An encoder's housing rides on the end of a motor shaft, on its own small bearings. Design the part that stops the housing from turning without forcing it out of line.

All positions are from the shaft's axis. The motor's bracket offers a flat ring, 64 to 81.9 mm in diameter, with two M3 threads at 36 mm, above and below. The housing has two posts of 6.5 mm with M3 threads at 26 mm, left and right. Both attachments lie in nearly one plane. The housing's hub, 26 mm across, passes through the middle. A cover closes round the ring at 82 mm.

Heat moves the shaft's end by up to 0.5 mm lengthways, and it may sit 0.1 mm off centre; that offset should load the bearings by less than 10 N. The fitter must be able to trim the angle by 5° either way. We build 3,000 a year.

Turning must be resisted while sliding and sideways shift are let through. A flat cross spring does this in one piece of 0.3 mm stainless spring strip. It is laser cut, since the outline needs no forming.

A 44 mm square frame has a 38 mm slit along each side, which frees a beam 1 mm wide. Two opposite beams are screwed to the bracket and the other two to the housing. Turning pulls the beams lengthways, where they are stiff. A sideways shift bends one pair: four half-beams of 15 mm give 4 × 12 × 190,000 × 0.025/15³ = 68 N/mm, or about 7 N for 0.1 mm. Lengthways the thin strip simply flexes.

The 29 mm hole clears the hub. The ears end at 40 mm radius, inside the cover, and their curved slots allow 6° of trim either way.

CAD program (OpenSCAD, mm):

```openscad
/* Encoder mount. A flat cross spring. Slits free a beam along each side of a stiff frame; two go to the bracket and two to the housing,
so that it is stiff against turning, and soft along the shaft and across it. The origin is on the shaft's axis, x points up, and z = 0 lies on the bracket's ring. */

$fn = 96;

CLEAR = [[2, 2.4], [2.5, 2.9], [3, 3.4], [4, 4.5], [5, 5.5], [10, 11]];
MOUNT_T = 0.3;
MOUNT_W = 44;
MOUNT_R = 2;
MOUNT_BORE = 29;
MOUNT_BEAM_W = 1;
MOUNT_SLIT_W = 1;
MOUNT_SLIT_L = 38;
MOUNT_NECK_W = 8;
MOUNT_EAR_W = 16;
MOUNT_EAR_FROM = 28;
MOUNT_EAR_R = 40;
MOUNT_SET = 12;  // the slots let it turn 12 degrees
MOUNT_SCREW = 3;
MOUNT_INNER_R = 26;
MOUNT_OUTER_R = 36;
MOUNT_INNER = [for (s = [1, -1]) [0, s * MOUNT_INNER_R]];

eps = 0.01;

// Slot along y, with its centres l apart
module slot(l, w) {
    hull()
        for (s = [1, -1])
            translate([0, s * l / 2]) circle(d = w);
}

// Slot along an arc of radius r about the origin, with its centres at -a and a
module arc_slot(r, a, w) {
    n = 12;
    polygon([
        for (i = [1 : n - 1]) let (t = -a + 2 * a * i / n) (r + w / 2) * [cos(t), sin(t)],
        for (i = [0 : 48]) let (t = a + 180 * i / 48) r * [cos(a), sin(a)] + w / 2 * [cos(t), sin(t)],
        for (i = [1 : n - 1]) let (t = a - 2 * a * i / n) (r - w / 2) * [cos(t), sin(t)],
        for (i = [0 : 48]) let (t = 180 - a + 180 * i / 48) r * [cos(a), -sin(a)] + w / 2 * [cos(t), sin(t)]
    ]);
}

module ears() {
    intersection() {
        for (a = [0, 180])
            rotate(a) translate([MOUNT_EAR_FROM, -MOUNT_EAR_W / 2]) square([MOUNT_EAR_R, MOUNT_EAR_W]);
        circle(MOUNT_EAR_R, $fn = 360);
    }
}

module outline() {
    // inner corners, then outer corners
    offset(r = -MOUNT_BEAM_W) offset(delta = MOUNT_BEAM_W)
    offset(r = MOUNT_BEAM_W) offset(delta = -MOUNT_BEAM_W)
    union() {
        ears();
        square([2 * MOUNT_OUTER_R, MOUNT_NECK_W], center = true);
        slot(2 * MOUNT_INNER_R, MOUNT_NECK_W);
        offset(r = MOUNT_R) square(MOUNT_W - 2 * MOUNT_R, center = true);
    }
}

module flat() {
    difference() {
        outline();
        circle(d = MOUNT_BORE, $fn = 192);
        for (a = [0 : 90 : 270])
            rotate(a) translate([MOUNT_W / 2 - MOUNT_BEAM_W - MOUNT_SLIT_W / 2, 0])
                slot(MOUNT_SLIT_L - MOUNT_SLIT_W, MOUNT_SLIT_W);
        for (p = MOUNT_INNER)
            translate(p) circle(d = lookup(MOUNT_SCREW, CLEAR));
        for (a = [0, 180])
            rotate(a) arc_slot(MOUNT_OUTER_R, MOUNT_SET / 2, lookup(MOUNT_SCREW, CLEAR));
    }
}

linear_extrude(MOUNT_T) flat();
```
